Needed: the small gear of an intermediate pair in the grip drive of an electric hand. It turns on a fixed pin and carries the larger wheel that drives it.
- Pin: hardened needle roller, 2 mm across.
- It drives a steel wheel of 60 teeth, module 0.4, profile shift −0.3, 4 mm wide, at 14.4 mm between centres, with a ratio of 5 to 1.
- It carries a steel wheel of 60 teeth, 2.5 mm wide, beside its own teeth. That wheel's bore can be made to suit. The two 60-tooth wheels lie 0.2 mm apart.
- Axial room between gear case and cover: 7.2 mm.
- Torque up to 105 mN m at stall; about 2,080 rpm running free.
- Lithium grease, no maintenance.
- 2,000 a year.

Ratio and centre distance call for 12 teeth of module 0.4, with a shift of +0.3 to match the wheel. The root circle is then 4.04 mm, too small for a separate bush round a 2 mm pin. The gear itself is made of phosphor bronze and runs straight on the steel.

The teeth carry 0.105 N m / 2.4 mm = 44 N. The wheel adds 9 N at its own teeth, so over a length of 6.9 mm the pin sees only about 4 MPa.

The other wheel sits on a spigot 3.97 mm across and 2.5 mm long. This is just under the root circle, so the hob runs out over it. A flat drives the wheel. A press fit would squeeze the reamed 2.03 mm bore, because the wall under the flat is only 0.55 mm. The teeth are 4.4 mm wide: they fill the gap between the wheels, and run on 0.2 mm past the driven wheel at the cover's end. Teeth of 4.2 mm, which only fill the gap, are too short to keep the wheels apart: with the gear against the cover, the wheel that it carries would reach 7.2 − 4.2 = 3 mm from the gear case, but the driven wheel begins at 2.9 mm, so their faces would rub. With 4.4 mm it reaches only 2.8 mm; the wheels stay at least 0.1 mm apart, and the gear keeps 7.2 − 4.4 − 2.5 = 0.3 mm of end play.

CAD program (CadQuery, mm):

```python
"""Cluster pinion."""

import math
import cadquery as cq

RUN = 0.03  # hole over shaft in running fits
SPUR_SHIFT = 0.3
FINE_MODULE, FINE_BACKLASH, FINE_TEETH, FIRST_FACE, SECOND_FACE, GEAR_GAP = 0.4, 0.04, (12, 60), 2.5, 4, 0.2
CLUSTER_PIN_D = 2
CLUSTER_SPIGOT = 4
CLUSTER_FLAT = 3.6
CLUSTER_EXTRA = 0.2  # the teeth run on toward the cover, which stops the gear before the two wheels touch


def reach(start, length, angle):
    return start[0] + length * math.cos(math.radians(angle)), start[1] + length * math.sin(math.radians(angle))


def tip_radius(teeth, shift, module):
    return module * (teeth / 2 + 1 + shift)


def gear_outline(teeth, shift, module, backlash):
    """Involute teeth of 20 degrees, one centred on +X."""
    pressure, pitch = math.radians(20), module * teeth / 2
    base, root, tip = pitch * math.cos(pressure), pitch + module * (shift - 1.25), tip_radius(teeth, shift, module)
    foot = max(base, root + 0.3 * module)

    def involute(a):
        return math.tan(a) - a

    def half(r):
        thickness = module * (math.pi / 2 + 2 * shift * math.tan(pressure)) - backlash
        return math.degrees(thickness / (2 * pitch) + involute(pressure) - involute(math.acos(min(base / r, 1))))

    def at(r, side, tooth):
        return reach((0, 0), r, tooth * 360 / teeth + side * half(r))

    outline = cq.Workplane("XY").moveTo(*at(foot, -1, 0))
    for k in range(teeth):
        outline = (
            outline.threePointArc(at((foot + tip) / 2, -1, k), at(tip, -1, k))
            .threePointArc(at(tip, 0, k), at(tip, 1, k))
            .threePointArc(at((foot + tip) / 2, 1, k), at(foot, 1, k))
            .threePointArc(at(root, 0, k + 0.5), at(foot, -1, k + 1))
        )
    return outline.close()


CLUSTER_FACE = SECOND_FACE + GEAR_GAP


def fine_gear(k):
    """0: a pinion, 1: a wheel of the first two stages."""
    return gear_outline(FINE_TEETH[k], (1 - 2 * k) * SPUR_SHIFT, FINE_MODULE, FINE_BACKLASH)


teeth = fine_gear(0).extrude(CLUSTER_FACE + CLUSTER_EXTRA).translate((0, 0, -CLUSTER_EXTRA))

flat = (
    cq.Workplane("XY", origin=(CLUSTER_FLAT - RUN, 0, CLUSTER_FACE))
    .rect(CLUSTER_SPIGOT, CLUSTER_SPIGOT)
    .extrude(FIRST_FACE)
)
spigot = (
    cq.Workplane("XY", origin=(0, 0, CLUSTER_FACE))
    .circle((CLUSTER_SPIGOT - RUN) / 2)
    .extrude(FIRST_FACE)
    .faces(">Z")
    .chamfer(0.2)
    .cut(flat)
)

bore = (
    cq.Workplane("XY", origin=(0, 0, -CLUSTER_EXTRA - 1))
    .circle((CLUSTER_PIN_D + RUN) / 2)
    .extrude(CLUSTER_EXTRA + CLUSTER_FACE + FIRST_FACE + 2)
)

result = teeth.union(spigot).cut(bore)
```
